Twelve of these, all the same part, chop chillies and nuts through a slotted comb in a hand-cranked cutter. Measure from the shaft's axis.

- The shaft is a flat bar, 9.8 × 2 mm, and turns either way.
- Blades sit 4 mm apart between 15 mm discs. Two 3 mm pegs pass through each blade, 4.3 mm either side of the axis, square to the bar's width. They only hold the stack together and must not drive.
- Points of neighbouring blades must stand 90° apart.
- The comb's slots are 2.1 mm wide and reach 22.3 mm from the axis. A blade may run 0.55 mm off the middle. The comb's inner face comes to 8.2 mm from the axis, and the blade should never leave its slot.
- Worst load: 2 N·m on one blade.
- Hot water, salt and acid.
- Yearly quantity: 1,200,000.

A thin edge that survives nuts and washing calls for hardened 420 stainless. The blade is blanked from 0.6 mm strip, hardened, then ground, so the edge is not softened or warped afterwards. In a 2.1 mm slot it has 0.75 mm a side, against 0.55 mm of error.

The outline is a rhombus, 45 × 18.5 mm before its corners are rounded to 1 mm, and sweeps 41.7 mm. Its sides pass 8.55 mm from the axis, beyond the comb's face at 8.2 mm, so it stays in the slot all the way round. All four edges have a 20° bevel and cut in both directions.

The bore, 10.1 × 2.15 mm, lies at 45° to the long axis. Turning every second blade over then sets the points 90° apart with a single die. The peg holes are 3.2 mm, loose enough to leave the drive to the bar, and 1.6 mm of metal remains beside the bore.

The model, in CadQuery:

```python
"""Blade."""

import cadquery as cq

FLAT_W, FLAT_T, FLAT_R = 9.8, 2, 0.3  # the rod is pressed flat where it drives the blades
BLADE_T = 0.6
BLADE_L, BLADE_W, BLADE_R = 45, 18.5, 1  # a rhombus so wide that it never leaves its slot in the comb
BEVEL, EDGE_LAND = 20, 0.05
BORE_ANGLE = 45  # every second blade goes on turned over, so food drops between four rows of points
PEG = 3
PEG_AT = 4.3
PEG_PLAY = 0.2
PUNCHED_PLAY = 0.15
SPREAD_PLAY = 0.3


def flat_bore(play):
    return (
        cq.Workplane("XY")
        .rect(FLAT_W + SPREAD_PLAY, FLAT_T + play)
        .extrude(BLADE_T)
        .edges("|Z")
        .fillet(FLAT_R)
    )


def blade_edges():
    """The four cutting edges, each with the metal on its left."""
    corners = [
        cq.Vector(BLADE_L / 2, 0, 0),
        cq.Vector(0, BLADE_W / 2, 0),
        cq.Vector(-BLADE_L / 2, 0, 0),
        cq.Vector(0, -BLADE_W / 2, 0),
    ]
    return list(zip(corners, corners[1:] + corners[:1]))


pegs = (
    cq.Workplane("XY")
    .polarArray(PEG_AT, BORE_ANGLE + 90, 360, 2)
    .circle((PEG + PEG_PLAY) / 2)
    .extrude(BLADE_T)
)

blade = (
    cq.Workplane("XY")
    .polyline([(a.x, a.y) for a, b in blade_edges()])
    .close()
    .extrude(BLADE_T)
    .edges("|Z")
    .fillet(BLADE_R)
    .cut(flat_bore(PUNCHED_PLAY).rotate((0, 0, 0), (0, 0, 1), BORE_ANGLE))
    .cut(pegs)
)

for a, b in blade_edges():
    edge = cq.Plane(origin=a + cq.Vector(0, 0, EDGE_LAND), xDir=b - a, normal=(0, 0, 1))
    waste = cq.Workplane(edge.rotated((BEVEL, 0, 0))).rect(2 * BLADE_L, BLADE_W).extrude(BLADE_T)
    blade = blade.cut(waste)

result = blade
```
